- Main plate of a robot tool changer's tool side: joins tool, locking ring and electrical module, and passes eight air lines.
- Datum: axis, tool face z = 0; 0° right, 90° rear. Coupling face at z = 22, diameter 90 mm.
- Steel ring: 58.96 mm outside, 7 mm high, top 0.1 mm below coupling face. Four M4 × 16 screws from below and a 4 m6 × 12 dowel, radius 24.5 mm, at 60/150/240/330° and 270°.
- Master: collar made for a 37 mm bore, to z = 7; balls 41 mm across to z = 11; pins under the ring at 5° and 180°, to z = 12.
- Air: 60° seats, 9 mm wide, radius 37.5 mm, ±15° and ±35° about 0° and 180°; 1/8 NPT fittings, 7 bar.
- Tool: ISO 9409-1-63-4-M6 holes and pilot.
- Module: 37 mm wide, front face 31 mm rearward; two M3 screws, x = ±15.75, z = 12, entering 5.5 mm. Same pattern wanted opposite.
- Loads: 2,314 N pull, 56.5 Nm tilt, 78 Nm twist.
- Sighting marks at −47° and 43°.
- 1,000 a year.

The plate must be light yet hold threads and a pressed dowel, so I choose 7075-T6, turned from bar, then milled, drilled and anodised. Turning the ring seat and bore in one chucking keeps them concentric.

The seat is 59 mm by 7.1 mm deep. Below it a 42.5 mm chamber clears the balls, then the bore narrows to 37 mm above the tool's 40 mm pilot. The M4 heads lie 5 mm deep in slots that open into the pilot. The dowel presses 5.9 mm down to a shoulder; 78,000/24.5 = 3,180 N of twist gives about 145 MPa of bearing there.

Each 5 mm air hole drops into a radial port. The ports stop at 10 mm, because the outer ones come within 1.1 mm of the tool's M6 holes.

The rear pocket is 37.4 mm wide and leaves 1.5 mm beside the ring seat. A flat 35 mm from the axis opposite repeats the M3 holes. Two 2.5 mm notches in the rim serve for sighting.

The model, in CadQuery:

```python
"""Body."""

from math import cos, radians, sin, sqrt, tan
import cadquery as cq

M3 = (3, 0.5, 2.5)
M6 = (6, 1, 5)
NPT, NPT_TAPER = (10.24, 0.941, 8.7), 16  # 1/8-27 NPT, ASME B1.20.1: its major diameter at the mouth narrows by 1 in 16
M4_CLEAR = 4.5
EDGE = 0.4  # broken edges
PLAY = 0.2  # on each side of a piece that lies in a pocket
BODY_D, BODY_H = 90, 22
FLAT_Y, POCKET_Y = 35, 31  # free flat in front, module pocket behind
BORE_D, BORE_TOP = 37, 8
CHAMBER_D, CHAMBER_Z = 42.5, 10  # room for the master's collar and balls
AIR_R, AIR_D, SEAT_D, SEAT_ANGLE = 37.5, 5, 9, 60  # cones for the master's rubber bushings
AIR_ANGLES = [side + a for side in (0, 180) for a in (-35, -15, 15, 35)]
PORT_Z = 7
PORT_THREAD, PORT_DEPTH, PORT_POINT, PORT_SINK = 9, 10, 140, 10.8  # full thread for a wrench-tight fitting, clear of the tool's screws
NOTCH_ANGLES, NOTCH_R, NOTCH_W, NOTCH_DEPTH = (-47, 43), 42, 2.5, 5.5  # sighting notches
MOUNT_PITCH, MOUNT_Z, MOUNT_SINK = 31.5, 12, 3.8  # one pattern on the free flat and in the pocket
MOUNT_THREAD, MOUNT_DEPTH = 7, 7.8
TOOL_R, TOOL_ANGLES, TOOL_THREAD, TOOL_DEPTH = 31.5, (45, 135, 225, 315), 10, 12.5
PILOT_D, PILOT_DEPTH = 40, 6
TOOL_PIN_D, TOOL_PIN_DEPTH, PIN_DRILL, PIN_DRILL_DEPTH = 6, 8, 5.8, 8.6
RACE_D = 59
RACE_H = 7
RACE_SUNK = 0.1
RACE_Z = BODY_H - RACE_SUNK - RACE_H
HOLE_R = 24.5
SCREW_ANGLES, ALIGN_ANGLES, DOWEL_ANGLE = (60, 150, 240, 330), (5, 180), 270  # the master fits one way only
DOWEL_Z = 9
DOWEL_DRILL = 3.8
DOWEL_PRESS = 3.99
HEAD_SLOT, HEAD_DEPTH = 8, 5  # the screw heads lie in slots that open into the pilot
PIN_ROOM_D, PIN_ROOM = 4.9, 4  # in the body, for the tips of the master's pins
MODULE_W, MODULE_L = 37, 35.5
DOWN = cq.Vector(0, 0, -1)


def polar(r, angles):
    return [(r * cos(radians(a)), r * sin(radians(a))) for a in angles]


MOUNT_X = (-MOUNT_PITCH / 2, MOUNT_PITCH / 2)


def drilled(d, depth, size=0, length=0, angle=118):
    """A blind hole down from z = 0 with the drill's point, tapped or reamed to a size over a length."""
    mouth = [(size / 2, 0), (size / 2, -length), (d / 2, -length)] if size else [(d / 2, 0)]
    tip = depth + d / 2 / tan(radians(angle / 2))
    return (
        cq.Workplane("XZ")
        .polyline([(0, 0), *mouth, (d / 2, -depth), (0, -tip)])
        .close()
        .revolve(360, (0, 0, 0), (0, 1, 0))
    )


def tapped(size, thread, depth):
    return drilled(size[2], depth, size[0], thread)


def pipe_port():
    """A chamfered taper thread down from z = 0, in a drilled hole."""
    thread = cq.Solid.makeCone(NPT[0] / 2, (NPT[0] - PORT_THREAD / NPT_TAPER) / 2, PORT_THREAD, dir=DOWN)
    sink = cq.Solid.makeCone(PORT_SINK / 2, NPT[2] / 2, (PORT_SINK - NPT[2]) / 2, dir=DOWN)
    return drilled(NPT[2], PORT_DEPTH, angle=PORT_POINT).union(thread).union(sink)


flat_x = sqrt((BODY_D / 2) ** 2 - FLAT_Y**2)
body = (
    cq.Workplane("XY")
    .moveTo(-flat_x, -FLAT_Y)
    .threePointArc((0, BODY_D / 2), (flat_x, -FLAT_Y))
    .close()
    .extrude(BODY_H)
    .faces("<Z or >Z")
    .edges()
    .chamfer(EDGE)
)

# pilot, bore, chamber and race seat
body = body.cut(
    cq.Workplane("XZ")
    .polyline([
        (0, 0), (PILOT_D / 2 + EDGE, 0), (PILOT_D / 2, EDGE), (PILOT_D / 2, PILOT_DEPTH), (BORE_D / 2, PILOT_DEPTH),
        (BORE_D / 2, BORE_TOP), (CHAMBER_D / 2, CHAMBER_Z), (CHAMBER_D / 2, RACE_Z), (RACE_D / 2, RACE_Z),
        (RACE_D / 2, BODY_H - EDGE), (RACE_D / 2 + EDGE, BODY_H), (0, BODY_H),
    ])
    .close()
    .revolve(360, (0, 0, 0), (0, 1, 0))
)
body = body.cut(
    cq.Workplane("XY")
    .box(MODULE_W + 2 * PLAY, MODULE_L, BODY_H, centered=(True, True, False))
    .translate((0, POCKET_Y + MODULE_L / 2, 0))
)
for a, rim in zip(NOTCH_ANGLES, polar(BODY_D / 2, NOTCH_ANGLES)):
    body = body.cut(
        cq.Workplane("XY", origin=(0, 0, BODY_H))
        .pushPoints([rim])
        .slot2D(2 * (BODY_D / 2 - NOTCH_R) + NOTCH_W, NOTCH_W, a)
        .extrude(-NOTCH_DEPTH)
    )

# air passages
top = cq.Workplane("XY", origin=(0, 0, BODY_H))
body = (
    body.copyWorkplane(top)
    .pushPoints(polar(AIR_R, AIR_ANGLES))
    .cskHole(AIR_D, SEAT_D, SEAT_ANGLE, BODY_H - PORT_Z)
)
passage = drilled(AIR_D, BODY_H - PORT_Z)
for x, y in polar(AIR_R, AIR_ANGLES):
    body = body.cut(passage.translate((x, y, BODY_H)))
port = pipe_port().rotate((0, 0, 0), (0, 1, 0), 90).translate((BODY_D / 2, 0, PORT_Z))
for a in AIR_ANGLES:
    body = body.cut(port.rotate((0, 0, 0), (0, 0, 1), a))

# holes under the race
body = body.copyWorkplane(top).pushPoints(polar(HOLE_R, SCREW_ANGLES)).hole(M4_CLEAR)
for a, mouth in zip(SCREW_ANGLES, polar(PILOT_D / 2, SCREW_ANGLES)):
    body = body.cut(
        cq.Workplane("XY")
        .pushPoints([mouth])
        .slot2D(2 * (HOLE_R - PILOT_D / 2) + HEAD_SLOT, HEAD_SLOT, a)
        .extrude(HEAD_DEPTH)
    )
body = (
    body.copyWorkplane(cq.Workplane("XY", origin=(0, 0, RACE_Z)))
    .pushPoints(polar(HOLE_R, [DOWEL_ANGLE]))
    .cboreHole(DOWEL_DRILL, DOWEL_PRESS, RACE_Z - DOWEL_Z)
)
pin_room = drilled(PIN_ROOM_D, PIN_ROOM)
for x, y in polar(HOLE_R, ALIGN_ANGLES):
    body = body.cut(pin_room.translate((x, y, RACE_Z)))

# tool face
tool_hole = tapped(M6, TOOL_THREAD, TOOL_DEPTH).rotate((0, 0, 0), (1, 0, 0), 180)
for x, y in polar(TOOL_R, TOOL_ANGLES):
    body = body.cut(tool_hole.translate((x, y, 0)))
body = body.cut(
    drilled(PIN_DRILL, PIN_DRILL_DEPTH, TOOL_PIN_D, TOOL_PIN_DEPTH)
    .rotate((0, 0, 0), (1, 0, 0), 180)
    .translate((TOOL_R, 0, 0))
)

# module flats
mount_hole = tapped(M3, MOUNT_THREAD, MOUNT_DEPTH).union(
    cq.Solid.makeCone(MOUNT_SINK / 2, 0, MOUNT_SINK / 2, dir=DOWN)
)
for y, turn in ((-FLAT_Y, 90), (POCKET_Y, -90)):
    for x in MOUNT_X:
        body = body.cut(mount_hole.rotate((0, 0, 0), (1, 0, 0), turn).translate((x, y, MOUNT_Z)))

result = body
```
